The rudder stock of a small boat passes up through the hull bottom. Please design the tube that surrounds it, holds its two bushes and keeps water out of the hull.

Heights are from the keel's underside, along the stock:

- Hull skin: 2.5 thick, hole 8.2.
- Supporting block: bore 8.2, from 2.6 to 68.6.
- Laden water: about 63, an estimate.
- Upper bush head: underside at 79.5. Lower bush head: top at 1.5.
- Both bushes: bodies 6.12 diameter, 8 long, to be soldered in; bores 4 diameter, 10 long, as they run on 2 into the heads.
- Stock: 3.96 diameter, turning 35 degrees each way.

The blade puts up to 19 N sideways at 24 below the keel. If the steering servo stalls, its link pulls the stock sideways with 78 N at height 94. The inside is packed with grease. Annual need: 300.

Height is the first defence here: at 78 long, the tube ends about 17 above the laden water, so a worn seal does not flood the hull at rest.

Brass tube of 8 x 6 is a stock size, solders readily to bronze and does not rust. It is sawn to length, and each end is bored to 6.2 for 10 mm. That leaves 0.08 on diameter for solder round the bush and 2 mm spare depth, so the bush's head seats on the tube's end face. The wall at the seat is still 0.9.

With the bush centres 70 apart, the blade's 19 N acts 29.5 below the lower one. The upper bush then carries 19 x 29.5 / 70 = 8 N and the lower 27 N. A stalled servo puts 78 x 88.5 / 70 = 99 N on the upper one, about 2.5 MPa over its 4 x 10 bore.

Between the seats the 6 mm bore clears the stock by about 1 mm all round and holds the grease.

CAD program (CadQuery, mm):

```python
"""Rudder tube, upright along z; z = 0 is its lower end, 1.5 above the keel's underside."""

import cadquery as cq

TUBE_D = 8
TUBE_BORE = 6
SEAT_D = 6.2
SEAT_L = 10
RUDDER_TUBE_L = 78
length = RUDDER_TUBE_L

tube = (
    cq.Workplane("XY")
    .circle(TUBE_D / 2)
    .circle(TUBE_BORE / 2)
    .extrude(length)
)
seats = (
    cq.Workplane("XY")
    .circle(SEAT_D / 2)
    .extrude(SEAT_L)
    .union(cq.Workplane("XY", origin=(0, 0, length - SEAT_L)).circle(SEAT_D / 2).extrude(SEAT_L))
)

result = tube.cut(seats)
```
